A pool robot's propeller blows filtered water up and out through the shell. It needs a passage round it, so that the flow of at least 15 m³/h doesn't slip back past the blades. Datum: the pump axis, at the top of four posts.
- The propeller is 65 mm in diameter and turns at 2,800 rpm. Its blade tips run between 6 and 16 mm above the datum.
- The posts stand on a radius of 43.5 mm, at 45° to the robot's axes, and take 3.5 mm screws.
- The shell's underside lies 29 mm up, with a 70 mm outlet. The shell is lifted off for service and must not be held up by this part.
- Nothing may reach beyond 50 mm from the axis.
- Water comes in from below, all round.
- 20,000 a year.

The gap at the blade tips decides how much water slips back. A bore of 68 mm leaves at least 1.5 mm all round, which covers the scatter of a moulded duct on screwed posts without letting a blade touch.

Water turns sharply inward from all sides, so the lower 6 mm opens in a bell mouth to 75 mm. The blade tips run above it, in the plain bore.

The tube ends 28 mm up, 1 mm under the shell. The heights of six mouldings add up here (chassis, motor box, its lid, pump cap, duct and shell), and I reckon with a scatter of about 0.5 mm either way. With a gap of only 0.1 mm, many a duct would hold the shell up, by as much as 0.4 mm; with 1 mm, about 0.5 mm is left at worst. At the 70 mm outlet the gap leaves a slot of π × 70 × 1 = 220 mm², which is less than the π × 66.5 × 1.5 = 313 mm² round the blade tips. Some water slips back there too, so the 15 m³/h must be measured with this slot.

I mould it in ABS. The load is small, and a two-plate mould is enough, since bore and outside both draft one way. The wall is 2.5 mm. The flange is a ring with four ears, which end 48.5 mm from the axis.

CAD program (OpenSCAD, mm):

```openscad
// Duct. z is up, along the pump axis, and the brief's datum, the top of the posts, lies at z = 228.

$fn = 192;

DRAFT = 0.6;  // degrees, on every moulded wall
SLOPE = tan(DRAFT);
WALL = 3;
THIN = 2.5;
BODY_CLEAR = 4;  // for the 3.5 thread-forming body screws, A4 stainless
DISH_FLOOR = 260;
DUCT_GAP = 1;  // under the shell, so that the duct never holds it up: the heights of six mouldings scatter by 0.5 either way
PUMP_POST_R = 43.5;
DUCT_Z = [228, DISH_FLOOR - WALL - DUCT_GAP];
DUCT_BORE = 68;
eps = 0.01;

// Round about z: d0 across at z0, d1 at z1.
module cone(d0, d1, z0, z1) {
    translate([0, 0, z0])
        cylinder(h = z1 - z0, d1 = d0, d2 = d1);
}

// A round boss or bore, d across at its tip and widened by the draft toward its root.
module stem(d, root, tip) {
    cone(d + 2 * SLOPE * (tip - root), d, root, tip);
}

module flange() {
    difference() {
        union() {
            circle(DUCT_BORE / 2 + 5.5);
            for (turn = [45, -45])
                rotate(turn)
                    hull()
                        for (x = [-PUMP_POST_R, PUMP_POST_R])
                            translate([x, 0]) circle(d = 10);
        }
        for (k = [0:3])
            rotate(45 + 90 * k)
                translate([PUMP_POST_R, 0]) circle(d = BODY_CLEAR);
    }
}

module duct() {
    low = DUCT_Z[0];
    top = DUCT_Z[1];
    difference() {
        union() {
            translate([0, 0, low])
                linear_extrude(THIN) flange();
            stem(DUCT_BORE + 2 * THIN, low, top);
            cone(DUCT_BORE + 10, DUCT_BORE + 2 * THIN, low + THIN, low + 7);
        }
        stem(DUCT_BORE - 2 * SLOPE * eps, low - eps, top + eps);
        cone(DUCT_BORE + 7 * (6 + eps) / 6, DUCT_BORE, low - eps, low + 6);  // bell mouth
    }
}

duct();
```
